The tool flange of a robot is driven by a belt, then by spur gears in the wrist. We need the shaft that takes the pulley's torque to the first mesh. Zero is the pulley's seat; count inward. A ball bearing 10 x 26 x 8 mm fills 0 to 8, a lip seal for a 14 mm track sits from 9 to 15, and a second bearing, 7 x 19 x 6, lies from 27 to 33. The next gear has 39 teeth of module 1, from 19 to 25, its axis 31.5 away. The gear room here is 30 across. Outside zero the pulley's bore is 10 with a flat 4 from the axis, 11 deep. Torque: 1.27 N·m steady, 3.2 at peaks, both ways, to 5,200 rpm. Greased gears inside, dry belt outside. 1,500 a year.

The distance of 31.5 mm and 39 teeth on the other gear leave 24 teeth, 26 across the tips, which clears the room by 2 all round. I cut them on the shaft itself, so no joint has to fit between the two bearings. These sit on both sides of the teeth, 26 apart between centres.

From the teeth to the first bearing runs a 14 mm collar. It is the seal's track and the shoulder against which the pulley clamps the bearing's inner ring. The flat starts 0.2 inside the pulley's seat, and the shaft ends 0.5 short of the pulley's bore, where an M4 screw clamps it.

At peak the tooth force is 3.2 / 0.012 = 267 N, or 267 / (6 × 0.34) = 131 MPa at the root. Teeth and track need a hard skin, so it is 16MnCr5, case hardened, with journals and track ground. The tapped end is kept soft so that its thread stays tough.

CAD program (CadQuery, mm):

```python
"""Twist shaft. z = 0 is the inner end of the teeth and z points outward; the pulley's seat lies at z = 25."""

import math
import cadquery as cq

PITCH = 0.7  # ISO 261


def polar(radius, angle):
    return radius * math.cos(angle), radius * math.sin(angle)


FIRM = 0.008  # on the seats of miniature bearings, k5 and N7
NIP = 0.2  # the flat starts this far inside the pulley's seat
SPUR_MODULE = 1
BACKLASH = 0.06
LEFT_FLOOR = 74
PULLEY_FLAT = 4
PULLEY_SEAT = 11
MOTOR_COLLAR = 8.5
TWIST_MOTOR_Y = 65.5
TWIST_PULLEY_Y = TWIST_MOTOR_Y + MOTOR_COLLAR
INPUT_SEAL = (14, 26, 6)
SHAFT_BEARING = (10, 26, 8)
NOSE_BEARING, NOSE_BEARING_Y = (7, 19, 6), 41  # the twist shaft's gear runs between this and the shaft bearing, 26 apart
SPUR_TEETH = 24
SPUR_W = 6
SPUR_Y = 49
SHAFT_BEARING_Y = LEFT_FLOOR - SHAFT_BEARING[2]


def chamfered(profile):
    """A turned half section in which a third number chamfers that corner."""
    points = []
    for before, (r, h, *size), after in zip(profile[-1:] + profile, profile, profile[1:] + profile):
        for other in (before, after) if size else ():
            share = size[0] / math.dist((r, h), other[:2])
            points.append((r + (other[0] - r) * share, h + (other[1] - h) * share))
        points += [] if size else [(r, h)]
    return points


def flank(module, teeth, backlash, top=1.3):
    """Points (radius, half angle of the tooth gap) up a 20 degree involute, from the root to above the tip."""
    pitch, pressure = module * teeth / 2, math.radians(20)
    base, root = pitch * math.cos(pressure), pitch - 1.25 * module
    involute = lambda r: math.tan(math.acos(min(base / r, 1))) - math.acos(min(base / r, 1))
    low = max(base, root + 0.2 * module)
    radii = [root] + [low + (pitch + top * module - low) * k / 2 for k in range(3)]
    return [(r, (math.pi * module / 2 + backlash) / (2 * pitch) + involute(r) - involute(pitch)) for r in radii]


def spur_gaps(teeth, width, module=SPUR_MODULE):
    """The gaps of a gear about z that has a tooth on x."""
    upper = [polar(r, a) for r, a in flank(module, teeth, BACKLASH)]
    lower = [(x, -y) for x, y in upper]
    gap = (
        cq.Workplane("XY")
        .moveTo(*upper[1])
        .lineTo(*upper[0])
        .lineTo(*lower[0])
        .lineTo(*lower[1])
        .threePointArc(lower[2], lower[3])
        .lineTo(*upper[3])
        .threePointArc(upper[2], upper[1])
        .close()
        .extrude(width)
        .val()
    )
    return cq.Workplane("XY").polarArray(0, 180 / teeth, 360, teeth).eachpoint(lambda loc: gap.moved(loc))


SPUR_R = SPUR_MODULE * (SPUR_TEETH / 2 + 1)
JOURNAL_START, JOURNAL_END, NOSE_END = SHAFT_BEARING_Y - SPUR_Y, TWIST_PULLEY_Y - SPUR_Y - NIP, NOSE_BEARING_Y - SPUR_Y
TWIST_END, NOSE_R, COLLAR_R = TWIST_PULLEY_Y - SPUR_Y + PULLEY_SEAT - 0.5, (NOSE_BEARING[0] + FIRM) / 2, INPUT_SEAL[0] / 2
TWIST_SHAFT = chamfered([(0, NOSE_END), (NOSE_R, NOSE_END, 0.4), (NOSE_R, NOSE_END + NOSE_BEARING[2]), (4.75, NOSE_END + NOSE_BEARING[2]), (4.75, 0, 0.8),
                         (SPUR_R, 0), (SPUR_R, SPUR_W), (COLLAR_R, SPUR_W, 1), (COLLAR_R, JOURNAL_START, 0.6), (SHAFT_BEARING[0] / 2, JOURNAL_START),
                         (SHAFT_BEARING[0] / 2, TWIST_END, 0.4), (0, TWIST_END)])

flat = (
    cq.Workplane("XY")
    .box(2, 20, TWIST_END + 6 - JOURNAL_END, centered=(False, True, False))
    .translate((PULLEY_FLAT, 0, JOURNAL_END))
)

# Pulley screw
d, depth = 4, 9
core, deep = d - PITCH, depth + 2 * PITCH
screw_hole = (
    cq.Workplane("XZ", origin=(0, 0, TWIST_END))
    .polyline([(0, -deep - 0.3 * core), (core / 2, -deep), (core / 2, -depth), (d / 2, -depth), (d / 2, 1), (0, 1)])
    .close()
    .revolve(360, (0, 0), (0, 1))
)

shaft = (
    cq.Workplane("XZ")
    .polyline(TWIST_SHAFT)
    .close()
    .revolve(360, (0, 0), (0, 1))
    .cut(spur_gaps(SPUR_TEETH, SPUR_W))
    .cut(flat)
    .cut(screw_hole)
)

result = shaft
```
